A hanging loudspeaker is held by M8 eyebolts screwed through its plywood panels. This part gives two of them their hold inside the cabinet, where a horizontal panel meets a vertical side at 90°. Both panels are 15 mm thick. Measured from the inside corner, one bolt passes the horizontal panel 23 mm in, and the other passes the side 33 mm along, both on the same centre plane. The bolts have 30 mm shanks and sit on 24 × 2 mm washers outside.

Either bolt may pull straight outwards with 800 N. When no eyebolts are fitted, M8 × 30 countersunk screws close the holes. The part must stay in place while bolts are changed, with no access from inside. The cabinet is stored damp. Each takes four, so plan for 8,000 a year.

The pull is outwards, so a steel angle inside the corner is pressed onto the wood by the load itself. I laser-cut it from 3 mm S235, bend it once, and zinc it after M8 flanged nuts are welded to the inner faces. The nuts can't turn or drop when a bolt comes out.

The legs are 46 mm long and 30 mm wide, which holds the 22.5 mm nut flanges. The 10.5 mm holes lie 23 and 33 mm from the corner. Thread starts 18 mm below the outside, so a 30 mm shank on its washer still fills a 10 mm nut. Under a nut's flange, 800 N over 311 mm² is 2.6 MPa.

Two 4 mm holes near the end of the horizontal leg, 16 mm apart, take wood screws. These only locate the angle. The bend has a 3 mm inside radius, equal to the sheet.

The part in CadQuery (millimetres):

```python
"""Bracket."""

import cadquery as cq

RIG_IN = 23
RIG_UP = 33
STEEL, BRACKET_W, BRACKET_LEG, BRACKET_SCREW = 3, 30, 46, (8, 39)
NUT_HOLE = 10.5
CLEAR = {3: 3.4, 3.5: 4, 4.2: 4.5, 5: 5.5, 6: 6.6, 8: 9}
BRACKET_HOLES = [(k * BRACKET_SCREW[0], BRACKET_SCREW[1]) for k in (-1, 1)]

bracket = (
    cq.Workplane("YZ")
    .moveTo(BRACKET_LEG, 0)
    .lineTo(2 * STEEL, 0)
    .tangentArcPoint((0, 2 * STEEL), relative=False)
    .lineTo(0, BRACKET_LEG)
    .lineTo(STEEL, BRACKET_LEG)
    .lineTo(STEEL, 2 * STEEL)
    .tangentArcPoint((2 * STEEL, STEEL), relative=False)
    .lineTo(BRACKET_LEG, STEEL)
    .close()
    .extrude(BRACKET_W / 2, both=True)
)

bracket = (
    bracket.copyWorkplane(cq.Workplane("XY"))
    .pushPoints([(0, RIG_IN)])
    .circle(NUT_HOLE / 2)
    .cutBlind(2 * STEEL)
    .copyWorkplane(cq.Workplane("XZ"))
    .pushPoints([(0, RIG_UP)])
    .circle(NUT_HOLE / 2)
    .cutBlind(-2 * STEEL)
    .copyWorkplane(cq.Workplane("XY"))
    .pushPoints(BRACKET_HOLES)
    .circle(CLEAR[3.5] / 2)
    .cutBlind(2 * STEEL)
)

result = bracket
```
